- A ball screw moves a machine table by 300 mm. This part ties the screw's nut to the table and also acts as the table's end stop.
- Datum: the underside of the 6 mm table plate. The screw's axis runs 70 mm below it.
- Nut: body 28 mm in diameter, reaching 32 mm past its 10 mm flange; four M5 x 20 screws on a 26.8 mm square.
- Table: four M5 x 16 button screws from above, 24 mm apart along the travel and 32 mm across, centred over the part.
- The part runs in a slot 56 mm wide. Rubber pads at the slot's ends, 33 mm below the table, are 340 mm apart face to face.
- Wires lie 36 mm below the screw's axis.
- Load: 2000 N along the screw at worst.
- 200 a year, in a dry workshop.

Stops 340 mm apart and 300 mm of travel leave 40 mm for the part's length. A plain block of that length needs no separate stop piece. It is 52 mm wide, 2 mm clear of the slot on each side, and ends 26 mm below the screw's axis, well above the wires.

The drive's peak force acts 70 mm below the table, a moment of 140 N m. Bending at the top is 140,000 / (52 x 40² / 6) = 10 MPa, so aluminium is ample. The far pair of table screws takes about 140,000 / 32 = 4400 N, or 2200 N each, in 10 mm of engaged thread.

The block is milled from 6061-T6 plate and anodised. The nut's bore is 28.04 mm, with a lead-in on the flange side, and goes right through. All eight threads are blind, drilled in a jig.

CAD program (FreeCAD, mm):

```python
"""X nut holder, drawn where it stands in the machine: x runs along the travel, z up.
The underside of the table plate is at z = 292, the screw's axis at y = 427, z = 222."""

import FreeCAD as App
import Part
from FreeCAD import Vector

X, Z = Vector(1, 0, 0), Vector(0, 0, 1)
BOTH = (-1, 1)
LEAD_IN = 0.5
X_SCREW_Y, X_SCREW_Z, X_HOLDER = 427, 222, (-130, -90)
TABLE_Z = 292
TABLE_PLATE_TOP = 298
BALL_NUTS = {16: (28, 42, 48, 40, 10, 26.8, 5), 12: (22, 35, 42, 30, 8, 22.6, 4)}  # SFU16, SFU12: body, length, flange, flats, its thickness, bolt square, bolt
PITCH = {2.5: 0.45, 3: 0.5, 4: 0.7, 5: 0.8, 6: 1, 8: 1.25, 16: 2}


def square(u, v, across, along=None):
    return [(u + i * across / 2, v + j * (along or across) / 2) for i in BOTH for j in BOTH]


# Sets of like screws: diameter, length, the way the heads look, and where their heads bear
S_X_NUT = (5, 20, -X, [Vector(X_HOLDER[0] - 10, y, z) for y, z in square(X_SCREW_Y, X_SCREW_Z, BALL_NUTS[16][5])])
S_X_HOLDER = (5, 16, Z, [Vector(x, y, TABLE_PLATE_TOP) for x, y in square(sum(X_HOLDER) / 2, X_SCREW_Y, 24, 32)])


def tap_holes(piece, *sets):
    """Threads at their major diameter: blind with a deeper core hole."""
    for d, length, way, at in sets:
        thread = length + (2 if d > 5 else 1)
        core = thread + 2.5 * PITCH[d]
        for p in at:
            piece = piece.cut(Part.makeCylinder(d / 2, thread, p, -way))
            piece = piece.cut(Part.makeCylinder((d - PITCH[d]) / 2, core, p, -way))
    return piece


def make_x_nut_holder():
    length = X_HOLDER[1] - X_HOLDER[0]
    bottom = X_SCREW_Z - 26
    holder = Part.makeBox(length, 52, TABLE_Z - bottom, Vector(X_HOLDER[0], X_SCREW_Y - 26, bottom))
    lower_edges = [e for e in holder.Edges
                   if e.BoundBox.XLength > length - 0.1 and e.CenterOfMass.z < bottom + 0.1]
    holder = holder.makeFillet(8, lower_edges)

    # Bore that the nut fits into, with a lead-in at the mouth
    d = BALL_NUTS[16][0] + 0.04
    mouth = Vector(X_HOLDER[0], X_SCREW_Y, X_SCREW_Z)
    holder = holder.cut(Part.makeCylinder(d / 2, length, mouth, X))
    holder = holder.cut(Part.makeCone(d / 2 + LEAD_IN, d / 2, LEAD_IN, mouth, X))

    return tap_holes(holder, S_X_NUT, S_X_HOLDER)


result = make_x_nut_holder()
Part.show(result)
```
